The cap closes the fixed end of a vacuum interrupter and joins its current-carrying stem to the envelope. Heights count outward from the edge on which the cap stands.

- It stands in a register 93.2 mm wide and 0.5 mm deep, in a soft copper ring backed by an alumina insulator.
- The stem's 38 mm shoulder bears on the cap's inner face at 6 mm; its 30 mm terminal passes out through the cap.
- A getter strip, 25 x 8 x 0.3 mm, lies flat on the inner face, centred 29 mm from the axis, its length crosswise.
- Load: 1 bar of air. The contact force stays in the stem.
- The stem carries 1,250 A at 50 Hz; the cap mustn't heat up as a magnetic ring.
- Joining takes place near 800 °C, and the alumina mustn't crack on cooling.
- 6,000 pieces a year.

Stainless 304L is non-magnetic, tight and stiff in thin sheet. It is blanked, drawn and pierced from 2 mm, then nickel plated so that silver-copper wets it.

Steel's shrinkage is the difficulty: about 10 x 10⁻⁶ x 760 K x 46 mm = 0.35 mm more than alumina on the radius. A thick rim would pass that on to the ceramic. The side wall is therefore turned from outside to 1 mm, at 93 mm diameter, and stands on its edge, where it can bend.

The top stays 2 mm thick against the air, which presses with about 0.1 x π/4 x 91² = 650 N. It is flat out to 73 mm, enough for the getter's far corners at 35 mm from the axis, then slopes down to the wall.

The 30.2 mm hole centres the terminal and leaves a ring nearly 4 mm wide against the stem's shoulder for the braze.

CAD program (FreeCAD, mm):

```python
"""Fixed cap."""

import FreeCAD as App
import Part
from FreeCAD import Vector

BRAZE = 0.2  # play of a brazed spigot, on its diameter
NECK_D = 93
CAP_D, CAP_TOP_D, CAP_H, CAP_SIDE_H, CAP_R = NECK_D, 74, 8, 6, 2.5
CAP_T, CAP_WALL = 2, 1
TERMINAL_D = 30


def drawn(outline, radii, t):
    """A drawn shell: its outer line from the hole to the rim, the radii there, and its thickness."""
    points = [Vector(x, 0, z) for x, z in outline]
    # unit normals of the lines, into the sheet
    normals = [Vector(b.z - a.z, 0, a.x - b.x).normalize() for a, b in zip(points, points[1:])]

    def skin(depth):
        """The edges of the line at a depth in the sheet, with its two ends."""
        start = points[0] + normals[0] * depth
        end = points[-1] + normals[-1] * depth
        edges = []
        last = start
        for p, n1, n2, r in zip(points[1:-1], normals, normals[1:], radii):
            centre = p + (n1 + n2) * (r / (1 + n1.dot(n2)))
            a = centre - n1 * (r - depth)
            middle = centre - (n1 + n2).normalize() * (r - depth)
            b = centre - n2 * (r - depth)
            edges += [Part.makeLine(last, a), Part.Arc(a, middle, b).toShape()]
            last = b
        edges.append(Part.makeLine(last, end))
        return edges, start, end

    outer, outer_start, outer_end = skin(0)
    inner, inner_start, inner_end = skin(t)
    rim = Part.makeLine(outer_end, inner_end)
    hole = Part.makeLine(inner_start, outer_start)
    profile = Part.Face(Part.Wire(outer + [rim] + inner[::-1] + [hole]))
    return profile.revolve(Vector(0, 0, 0), Vector(0, 0, 1), 360)


def cap_form(hole_d):
    r = CAP_D / 2 - CAP_WALL + CAP_T
    return [(hole_d / 2, CAP_H), (CAP_TOP_D / 2, CAP_H), (r, CAP_SIDE_H), (r, 0)], [CAP_R + CAP_T] * 2, CAP_T


FIXED_CAP_FORM = cap_form(TERMINAL_D + BRAZE)

cup = drawn(*FIXED_CAP_FORM)
cup = cup.common(Part.makeCylinder(CAP_D / 2, CAP_H))  # the wall is turned thin

result = cup.removeSplitter()
Part.show(result)
```
